Inside a robot's elbow, a hollow drive shaft carries a motor's torque to a reducer; this is its middle length, and 500 are needed a year. It joins two splined ends, whose collars are 47 mm in diameter and face each other 132 mm apart. From each collar a shank of 38.06 mm reaches 20 mm inward. A second shaft runs through the middle at its own speed and has collars of 31 mm, which must pass at assembly. The torque peaks at 15 N m, at up to 3,300 rpm.

The torque hardly matters: in a tube of 44.45 mm outside and 38.1 mm inside, 15 N m gives 15,000/7,940 = 1.9 MPa of shear. What sets the size is the shaft that passes through, and the fit on the shanks.

A tube with a true bore of 38.1 mm slips over both shanks with 0.04 mm of play, which lines the ends up for welding, and leaves 3.5 mm all round the 31 mm collars. Its wall of 3.2 mm is enough for a sound weld against the collars, which stand 1.3 mm proud of it. But a tube as drawn does not hold that fit: its bore varies by a tenth or two of a millimetre, so some would not go over the shanks and others would sit loose. So the piece is sawn a little long from drawn tube of 44.45 mm outside with a wall of about 4 mm, then bored through to 38.1 H7 and faced square to 132 mm on the lathe. The material is 42CrMo4, and it is preheated before welding, because this steel hardens and can crack beside a cold weld.

CAD program (OpenSCAD, mm):

```openscad
/* Middle tube of the roll shaft. It lies along z from 184.5 to 316.5, measured from the elbow's axis; the collars meet it at these two ends. */

$fn = 96;
eps = 0.01;

SPLINE_L = 18;
RUN_OUT = 12;
COLLAR_L = 8;
SHAFT_FLOAT = 0.5;  // at each end of a drive shaft
ROLL_INPUT_Z = -60;
ROLL_SEAT_X = 385;
ROLL_GEAR_END = 176;
COLLAR_Z = SPLINE_L + RUN_OUT - SHAFT_FLOAT;

shaft_d = 44.45;
shaft_bore = 38.1;
shaft_z0 = ROLL_GEAR_END - COLLAR_Z;
shaft_z1 = ROLL_SEAT_X + ROLL_INPUT_Z + COLLAR_Z;

// Where the tube begins and ends.
end = SPLINE_L + RUN_OUT + COLLAR_L;
tube_z0 = shaft_z0 + end;
tube_z1 = shaft_z1 - end;

module boss(d, z0, z1) {
    translate([0, 0, z0])
        cylinder(d = d, h = z1 - z0);
}

difference() {
    boss(shaft_d, tube_z0, tube_z1);
    boss(shaft_bore, tube_z0 - eps, tube_z1 + eps);
}
```
